A braking resistor needs its overheating switch held in the outlet air, between two hot windings. The switch must follow their heat quickly and stay out of dripping water.

The switch is a half-inch disc type: a flat sensing face of 16.2 diameter and two M3 holes 24 apart, side by side. Its terminals point down. Its axis lies 28 in front of the chassis panel. The panel has two 4 mm rivet holes, 24 apart and centred on the switch, 14 above its sensing face.

The windings are live. They start about 37 to the right of the switch's axis and 57 to the left; keep 8 mm from them. A live link crosses 24 above the sensing face, at least 29 in front of the panel; keep 8 mm from it too. Parts there reach nearly 200 °C under steady load, about 225 °C after a full braking pulse, and more in a fault. We make 2,000 a year.

I use a thin vane, with the switch hanging face up beneath it. The vane collects heat from the air and from both windings and passes it straight to the sensing face. It also acts as a roof against drips.

The vane is 40 x 40 and only 1 mm thick, about 13 g, so it warms quickly. Stainless 304 bears the heat without a coating. Half its width is 20, which leaves about 17 to the nearer winding.

At the panel the sheet turns up by 22, with two 4.2 holes for the rivets. Its top edge is only 2 lower than the link, but the link passes at least 28 in front of it, so the 8 mm is kept. Two 3.4 holes, 28 from the panel, take the switch's M3 screws.

It is laser cut, folded once and tumbled.

The model, in CadQuery:

```python
"""Thermostat bracket. A thin vane that follows the windings' heat and keeps drips off the switch under it"""

import cadquery as cq

THIN = 1
M3_HOLE = 3.4
RIVET_HOLE = 4.2
PANEL_Y = 140
STAT_Y = 112
BRACKET_W, BRACKET_D, BRACKET_H, BRACKET_EDGE = 40, 40, 22, 8
STAT_PITCH = 24
SIDES = (-1, 1)
BRACKET_HOLES = [(s * (BRACKET_W / 2 - BRACKET_EDGE), BRACKET_H - BRACKET_EDGE) for s in SIDES]

bend = 2 * THIN  # outer radius of the fold

bracket = (
    cq.Workplane("YZ")
    .moveTo(-BRACKET_D, 0)
    .lineTo(-bend, 0)
    .tangentArcPoint((0, bend), relative=False)
    .lineTo(0, BRACKET_H)
    .lineTo(-THIN, BRACKET_H)
    .lineTo(-THIN, bend)
    .tangentArcPoint((-bend, THIN), relative=False)
    .lineTo(-BRACKET_D, THIN)
    .close()
    .extrude(BRACKET_W / 2, both=True)
)
bracket = (
    bracket.copyWorkplane(cq.Workplane("XY"))
    .pushPoints([(s * STAT_PITCH / 2, STAT_Y - PANEL_Y) for s in SIDES])
    .circle(M3_HOLE / 2)
    .cutBlind(THIN)
)
bracket = (
    bracket.copyWorkplane(cq.Workplane("XZ"))
    .pushPoints(BRACKET_HOLES)
    .circle(RIVET_HOLE / 2)
    .cutBlind(THIN)
)

result = bracket
```
